The robot's forward camera, computer and radio need a watertight box on a stand. Origin: the stand's axis at the box's underside; x across, -y forward, z up.

- Stand: a 50 mm flange below, with four M4 threads right through it on a 40 mm circle, at 45 degrees to x and y, and a 30 mm spigot, 4 high, that must enter the box. Cables come up through it.
- Camera, 20 x 20 x 38 mm, standing at x = -36, y = -24, with its middle at z = 40. It is screwed from below by two M3, 10 mm apart, and looks through an oval pane of 18 x 36 x 1.5.
- A plate 158 x 36 x 3 mm lies on the floor, centred at x = 1, y = 6. Its middle widens to 38 x 37 mm about the stand's axis, where the stand's screws pass through it, and it is cut out 13 mm wide round the box's bosses. It carries the computer (54 x 36 x 18) and the radio, whose antennas are inside.
- A stop button hangs 21 mm below the underside of the separate lid at x = 55, y = -5.
- An angled M12 cable gland leaves the back at x = 70, z = 43 and leads its cable outward and down.
- The lid seals on 3 mm foam.

The arm turns behind it, so stay forward of y = 35; only the gland, out at the side, may reach y = 56. IP67, sunlight and knocks. 20 a year.

Radio waves must get out, so metal is ruled out, and 20 boxes a year don't pay for a mould. I print it in ASA, which stands sunlight. Printed walls can weep, so they are solid, sealed and painted: 3 mm at the sides and 4 mm at the floor.

The outline is 202 x 74 mm with cut corners and ends at y = 28, clear of the arm. At 64 mm height the button hangs above the computer.

The pane is bonded in a 1.5 mm rebate at the back of a cell 5 mm deep, so a knock meets the box's front first. A second, deeper cell lies beside it. A pad raises the camera to the pane's middle.

Eight bosses take M3 inserts for the lid. On each stands a collar 2 mm high, which stops the lid when the 3 mm foam is squeezed by a third. The floor has a 30.4 mm hole for the spigot and four for the stand's screws. These and the camera's two screw holes would let water in. So neutral-curing silicone sealant goes between floor and stand and on the threads of the stand's screws, which are open below; anaerobic sealants can crack ASA. The camera's screws have an O-ring under the head.

CAD program (build123d, mm):

```python
"""Sensor box."""

import math
from functools import cache
from build123d import *

CLEAR = {2.5: 2.9, 3: 3.4, 4: 4.5, 5: 5.5, 6: 6.6, 8: 9}
INSERT_HOLE = 4
FOAM_GAP = 2
COLLAR_D = 7
STAND_PCD = 40
STAND_SPIGOT_D = 30
BOX_PLAN = [(66, -46), (101, -10), (101, 18), (91, 28)]
BOX_H = 64
BOX_WALL = 3
BOX_FLOOR = 4
BOX_FRONT, BOX_BACK = BOX_PLAN[0][1], BOX_PLAN[-1][1]
BOX_CELLS, BOX_SILL = [(-50, -22, 5), (-18, 60, 24)], 9  # from, to, depth
BOX_BOSS_R, BOX_SCREWS = 6, [(-94, -7), (94, -7), (-88, 21), (88, 21), (0, 21), (-57, -39), (67, -37), (24, -17)]
WINDOW_AT, WINDOW, WINDOW_T = (-36, 40), (18, 36), 1.5
CAMERA_AT, CAMERA = (WINDOW_AT[0], -24), (20, 20, 38)
LINK_LEAD_AT = (70, 43)


def polar(radius, angle, about=(0, 0)):
    return about[0] + radius * math.cos(math.radians(angle)), about[1] + radius * math.sin(math.radians(angle))


def bolt_circle(diameter, count, start=0):
    return [polar(diameter / 2, start + 360 * k / count) for k in range(count)]


def shifted(spots, by):
    return [(u + by[0], v + by[1]) for u, v in spots]


def holes(spots, diameter, top, depth, plane=Plane.XY):
    """Round holes from the height top; a negative depth drills upward."""
    with BuildSketch(plane.offset(top)) as circles:
        with Locations(*spots):
            Circle(diameter / 2)
    extrude(circles.sketch, amount=-depth, mode=Mode.SUBTRACT)


def block(length, width, start, end, at=(0, 0), radius=0, mode=Mode.ADD, plane=Plane.XY):
    with BuildSketch(plane.offset(start)) as outline:
        with Locations(at):
            RectangleRounded(length, width, radius) if radius else Rectangle(length, width)
    extrude(outline.sketch, amount=end - start, mode=mode)


def collars(spots, start, way):
    """Stops for a foam gasket, each with the hole for an insert."""
    with BuildSketch(Plane.XY.offset(start)) as rounds:
        with Locations(*spots):
            Circle(COLLAR_D / 2)
    extrude(rounds.sketch, amount=way * FOAM_GAP)
    holes(spots, INSERT_HOLE, start + way * FOAM_GAP, way * 7)


def inset(face, by):
    inner = Face(face.outer_wire().offset_2d(-by))
    return inner if inner.normal_at().Z > 0 else -inner


def box_outline():
    with BuildSketch() as outline:
        Polygon(*BOX_PLAN, *[(-u, v) for u, v in BOX_PLAN[::-1]], align=None)
        fillet(outline.vertices(), 6)
    return outline.sketch.face()


CAMERA_SCREWS, CAMERA_Z = shifted([(-5, 0), (5, 0)], CAMERA_AT), WINDOW_AT[1] - CAMERA[2] / 2
WINDOW_PLANE = Plane.XZ.offset(-BOX_FRONT - BOX_CELLS[0][2])


def box_cells(wall=0):
    """The two hooded cells in the front, seen from above."""
    with BuildSketch() as cells:
        for start, end, depth in BOX_CELLS:
            with Locations(((start + end) / 2, BOX_FRONT)):
                RectangleRounded(end - start + 2 * wall, 2 * (depth + wall), 2)
    return cells.sketch


def box_room():
    with BuildSketch() as room:
        add(inset(box_outline(), BOX_WALL))
        add(box_cells(BOX_WALL), mode=Mode.SUBTRACT)
        with Locations(*BOX_SCREWS):
            Circle(BOX_BOSS_R, mode=Mode.SUBTRACT)
    return room.faces().sort_by(SortBy.AREA)[-1]


@cache
def make_sensor_box():
    with BuildPart() as box:
        extrude(box_outline(), amount=BOX_H)
        chamfer(box.edges().group_by(Axis.Z)[0], 3)
        for hollow, floor in ((box_room(), BOX_FLOOR), (box_cells(), BOX_SILL)):
            extrude(hollow.moved(Pos(0, 0, floor)), amount=BOX_H, dir=(0, 0, 1), mode=Mode.SUBTRACT)
        for margin, depth in ((0.4, WINDOW_T), (-4, BOX_WALL)):
            with BuildSketch(WINDOW_PLANE):
                with Locations(WINDOW_AT):
                    SlotOverall(WINDOW[1] + margin, WINDOW[0] + margin, rotation=90)
            extrude(amount=-depth, mode=Mode.SUBTRACT)
        block(*CAMERA[:2], BOX_FLOOR, CAMERA_Z, CAMERA_AT)
        holes(CAMERA_SCREWS, CLEAR[3], CAMERA_Z, CAMERA_Z)  # for screws with an O-ring under the head
        holes(bolt_circle(STAND_PCD, 4, 45), CLEAR[4], BOX_FLOOR, BOX_FLOOR)  # silicone sealant under the floor and on the threads
        holes([(0, 0)], STAND_SPIGOT_D + 0.4, BOX_FLOOR, BOX_FLOOR)
        holes([LINK_LEAD_AT], 12.4, -BOX_BACK, -BOX_WALL, Plane.XZ)  # M12 gland
        collars(BOX_SCREWS, BOX_H, 1)
    return box.part


result = make_sensor_box()
```
